A drone carries two undriven motors outside its hub. Each needs a support that reaches out from under the hub's lower plate.

Datum: the aircraft's axis, x outward along the line to the motor.
- Motor axis at x = 444.5 mm. Its foot is 160 mm across, with four M6 threads on a 100 mm circle, at 45 degrees to x.
- Holes for M6 in the lower plate at (228, ±22) and (292, 0). The plate ends at x = 317.
- A terminal block between plate and motor has M4 threads at (334, ±16).
- A brace's lug under the plate, 28 mm across, begins 45.5 mm to one side of the line.
- Motor and fittings weigh 3 kg; allow 2.5 g downward.
- A strut ties the top of the motor's axle to an arm; its force is not known yet.

120 a year, outdoors.

Everything bolts to one flat face, so a laser-cut plate will do: 4 mm 6061, anodised.

A disc of 178 mm carries the motor, and a tongue 68 mm wide runs back under the hub to x = 216. The tongue takes the three bolts and clears the neighbouring lug by 11.5 mm. Fillets of 25 mm join it to the disc.

The shelf hangs below the hub's plate, so under load it pulls away from the plate's edge and bends at the outer bolt. There 73.6 N x 152.5 mm = 11.2 N m acts on a section of 61.4 x 4 mm, or 164 mm³, which makes 69 MPa. That leaves room for the strut's force, which still has to be measured.

To save weight the disc has a 70 mm hole in the middle and three of 36 mm at its sides and outer end. The side toward the hub, which carries the bending, has only screw holes.

CAD program (CadQuery, mm):

```python
"""Motor shelf."""

import math
import cadquery as cq

CLEAR = {3: 3.4, 4: 4.5, 5: 5.5, 6: 6.6, 8: 9}


def polar(r, angle):
    return r * math.cos(math.radians(angle)), r * math.sin(math.radians(angle))


def ring_of(r, count, start=0):
    return [polar(r, start + 360 * k / count) for k in range(count)]


CAN_AT = (397, 200)
CAN_D = 178
CAN_R = math.hypot(*CAN_AT)
SHELF_T, SHELF_W, SHELF_BOLTS = 4, 68, [(228, 22), (228, -22), (292, 0)]
PARK_BLOCK_R = 334
PARK_BLOCK_SCREWS = [(0, 16), (0, -16)]
CAN_SCREWS = ring_of(50, 4, 45)


def make_motor_shelf():
    length = CAN_R - SHELF_BOLTS[0][0] + 12
    arm = (
        cq.Workplane("XY")
        .center(CAN_R - length / 2, 0)
        .rect(length, SHELF_W)
        .extrude(SHELF_T)
        .edges("|Z")
        .fillet(10)
    )
    shelf = (
        cq.Workplane("XY")
        .center(CAN_R, 0)
        .circle(CAN_D / 2)
        .extrude(SHELF_T)
        .union(arm)
        .edges("|Z")
        .filter(lambda e: CAN_R - CAN_D / 2 < e.Center().x < CAN_R - 50)
        .fillet(25)
    )
    return (
        shelf.faces(">Z")
        .workplane(origin=(0, 0, 0))
        .pushPoints(SHELF_BOLTS + [(CAN_R + x, y) for x, y in CAN_SCREWS])
        .hole(CLEAR[6])
        .pushPoints([(CAN_R, 0)])
        .hole(70)
        .pushPoints([(CAN_R + x, y) for x, y in (polar(61, a) for a in (-90, 0, 90))])
        .hole(36)
        .pushPoints([(PARK_BLOCK_R + x, y) for x, y in PARK_BLOCK_SCREWS])
        .hole(CLEAR[4])
    )


result = make_motor_shelf()
```
